Ball nuts leave us without a screw, and the balls would fall into the bore. We need something that holds them out in transit and lets the fitter transfer the nut to the screw. One goes with each nut, 3,000 a year, and it's thrown away or kept for service.

Heights are from the nut's lower end face; the nut is 57 mm long and stands on that face, so nothing may project below it. The balls leave a 16.7 mm circle free. Rubber lips 16.4 mm across at their narrowest sit at 2.0 to 2.6 mm and at 54.4 to 55.0 mm, and can hold the part. It goes in from the top, past the balls, before the upper lip is fitted. The screw has a 15 mm journal leading up to a thread of 16.7 mm root and 19 mm outside diameter.

This is a tube that stands in for the screw's core. At 16.6 mm outside it passes the balls with 0.05 mm a side and holds them in their track, and both rubber lips grip it by 0.1 mm a side.

The 15.2 mm bore slides over the 15 mm journal until the end butts against the thread. The nut can then be wound straight across. That leaves a 0.7 mm wall, enough for a part that carries only the balls' weight and the lips' grip.

I make it 55.5 mm long. It starts level with the lower end face and reaches 0.5 mm past the upper lip, so the nut still stands flat. The leading end tapers by 0.3 mm in radius over 1 mm, to push balls aside and open the lower lip. The taper ends before the lip's seat at 2 mm.

Polypropylene tube is cheap and won't scratch the track. Each piece is tapered and parted off on a lathe.

The part in CadQuery (millimetres):

```python
"""Mounting sleeve, drawn upside down: the tapered end, at the top here, goes into the nut first and ends level with its lower end face."""

import cadquery as cq

SLEEVE_D, SLEEVE_L, SLEEVE_TAPER, SLEEVE_TAPER_L = 16.6, 55.5, 0.3, 1
SLEEVE_BORE = 15.2  # goes over a screw end 15 (BK 15, BF 15), up to the thread

result = (
    cq.Workplane("XZ")
    .polyline([
        (SLEEVE_BORE / 2, 0),
        (SLEEVE_D / 2, 0),
        (SLEEVE_D / 2, SLEEVE_L - SLEEVE_TAPER_L),
        (SLEEVE_D / 2 - SLEEVE_TAPER, SLEEVE_L),
        (SLEEVE_BORE / 2, SLEEVE_L),
    ])
    .close()
    .revolve(360, (0, 0, 0), (0, 1, 0))
)
```
